In a robot's base, a bundle of cables about 35 mm thick rises through a fixed steel tube and twists ±185° as the robot turns. This piece keeps the cables off the steel.

Heights are from the top of the base's floor, upward:
- The tube runs from −5 to 186 mm, with a bore of 67 mm.
- At its foot the tube has a recess 83 mm across and 2.4 mm deep, which opens downward onto the floor's seat at −5.
- Below that seat, a 70 mm hole leads through the floor to −26 mm.
- Cables must touch neither the tube's upper rim nor the hole's lower edge.
- The piece goes in before the tube, and must then stay put without screws or glue.
- The cables are greased, and must slide without snagging.
- Needed: 1,500 a year.

Sliding, greased cables call for a slippery plastic that grease does not harm, so this is acetal. At 1,500 a year it is moulded in one piece over a core.

The core has to draw out of a 217 mm length, so the bore tapers from 62.1 to 58.3 mm, about half a degree a side. Above the collar the outside tapers with it, which keeps the wall there at 2.2 to 2.4 mm. The bundle still has more than 20 mm to spare.

A collar of 82 mm, 2.2 mm thick, lies in the tube's recess and is shut in when the tube goes down on it, with 0.2 mm of play. Both ends stand proud of the metal, 3 mm above the tube and 2 mm below the floor, and their mouths are rounded. A straight cone, 1.5 mm out over 3 mm, would lie only 27° off the axis and end in a corner, on which a cable that turns away more steeply would rub. So each mouth has a 1.5 mm radius, which runs smoothly from the bore into the end face and leaves 0.7 mm of the wall flat.

CAD program (build123d, mm):

```python
"""Guide liner."""

import math
from typing import NamedTuple
from build123d import *

EDGE = 0.5  # lead-in chamfer
CLEAR = {3: 3.4, 4: 4.5, 5: 5.5, 6: 6.6, 8: 9, 10: 11, 12: 13.5, 16: 17.5, 20: 22}
SINK = {4: 8, 5: 9.5, 6: 11, 8: 14.5}  # counterbores


class Round(NamedTuple):
    """A turned piece: (diameter, z) along its outside and its bore, z rising."""
    outside: list
    inside: list = ()
    reliefs: list = ()  # grooves in the bore, where a keyway or spline runs out: diameter, from, to


DECK = 140
DECK_UNDER = 114
GUIDE_BORE, GUIDE_TOP, GUIDE_FOOT = 67, 186, -5  # the steel tube's bore, and the heights of its rim and foot
LINER_D, LINER_WALL, LINER_TAPER, LINER_COLLAR, LINER_ROOT = GUIDE_BORE - 0.5, 2.2, 3.8, 82, 1.2
LINER_Z, LINER_BORE, LINER_NECK = (DECK_UNDER - DECK - 2, GUIDE_TOP + 3), LINER_D - 2 * LINER_WALL, GUIDE_FOOT + LINER_WALL
LINER_MOUTH = 1.5  # radius from the bore into each end face, over which the cables turn away
GUIDE_LINER = Round([(LINER_D, LINER_Z[0]), (LINER_D + 0.5, GUIDE_FOOT, LINER_ROOT), (LINER_COLLAR, GUIDE_FOOT), (LINER_COLLAR - 0.1, LINER_NECK), (LINER_D, LINER_NECK, LINER_ROOT), (LINER_D - LINER_TAPER, LINER_Z[1])],
                    [(LINER_BORE, LINER_Z[0], LINER_MOUTH), (LINER_BORE - LINER_TAPER, LINER_Z[1], LINER_MOUTH)])


def rounded(corners):
    """Start, middle and end of each corner (x, y, radius) of an outline; a sharp corner has no middle."""
    out = []
    for k, (x, y, *r) in enumerate(corners):
        p = Vector(x, y)
        if not any(r):
            out.append((p, None, p))
            continue
        a, b = ((Vector(*corners[n % len(corners)][:2]) - p).normalized() for n in (k - 1, k + 1))
        half = math.radians(a.get_angle(b)) / 2
        out.append((p + a * (r[0] / math.tan(half)), p + (a + b).normalized() * (r[0] / math.sin(half) - r[0]), p + b * (r[0] / math.tan(half))))
    return out


def outline(corners, at=Plane.XY):
    """A sketch of lines with rounded corners."""
    points, edges = rounded(corners), []
    for (start, middle, end), (onward, _, _) in zip(points, points[1:] + points[:1]):
        if middle is not None:
            edges.append(Edge.make_three_point_arc(start, middle, end))
        if (onward - end).length > 1e-6:
            edges.append(Edge.make_line(end, onward))
    return at * Face(Wire(edges))


def spun(profile, at=Plane.XY):
    """The solid that a profile of (diameter, z, corner radius) sweeps about a plane's z."""
    return at * Solid.revolve(outline([(d / 2, *rest) for d, *rest in profile], Plane.XZ), 360, Axis.Z)


def turn(profile, at=Plane.XY, mode=Mode.ADD):
    revolve(at * outline([(d / 2, *rest) for d, *rest in profile], Plane.XZ), Axis(at.origin, at.z_dir), mode=mode)


def boss(d, z0, z1, at=Plane.XY, spots=((0, 0),), bore=0, draft=0, mode=Mode.ADD):
    """Round bosses, tubes or holes from z0 to z1 over a plane."""
    tip = d - 2 * abs(z1 - z0) * math.tan(math.radians(draft))
    one = spun([(bore, z0), (d, z0), (tip, z1), (bore, z1)])
    add([at.location * Pos(*s) * one for s in spots], mode=mode)


def machine(cuts):
    """Takes faces, bores and holes off the piece that is being built."""
    for c in cuts:
        top, d = c.above, CLEAR[c.d] if c.kind == "clear" else c.d
        profile = [(0, top), (d, top), (d, -c.depth), (0, -c.depth)]
        if c.kind == "seat":
            profile[1:2] = [(d + 2 * EDGE, top), (d, -EDGE)]
        if c.sink:
            wide = SINK[c.d] if c.kind == "clear" else CLEAR[c.d]
            profile[1:2] = [(wide, top), (wide, -c.sink), (d, -c.sink)]
        if c.kind in ("tap", "ream") and not c.through:
            end = c.depth + (2.5 * c.pitch if c.kind == "tap" else 1)
            profile[-1:] = [(c.drill, -c.depth), (c.drill, -end), (0, -end - 0.3 * c.drill)]
        if c.kind == "drill" and not c.through:
            profile[-1] = (0, -c.depth - 0.3 * d)
        one = spun(profile)
        add([c.at.location * Pos(*s) * one for s in c.spots], mode=Mode.SUBTRACT)


def section(piece):
    """The closed profile of a turned piece."""
    first, last = piece.outside[0][1], piece.outside[-1][1]
    inside = list(piece.inside) or [(0, last)]
    return [*piece.outside, *inside[::-1], *([(0, first)] if inside[0][1] > first else [])]


def blank(piece):
    """Adds a turned piece, with its reliefs."""
    turn(section(piece))
    for d, z0, z1 in piece.reliefs:
        boss(d, z0, z1, mode=Mode.SUBTRACT)


piece = GUIDE_LINER
cuts = ()

with BuildPart() as part:
    blank(piece)
    machine(cuts)

result = part.part
```
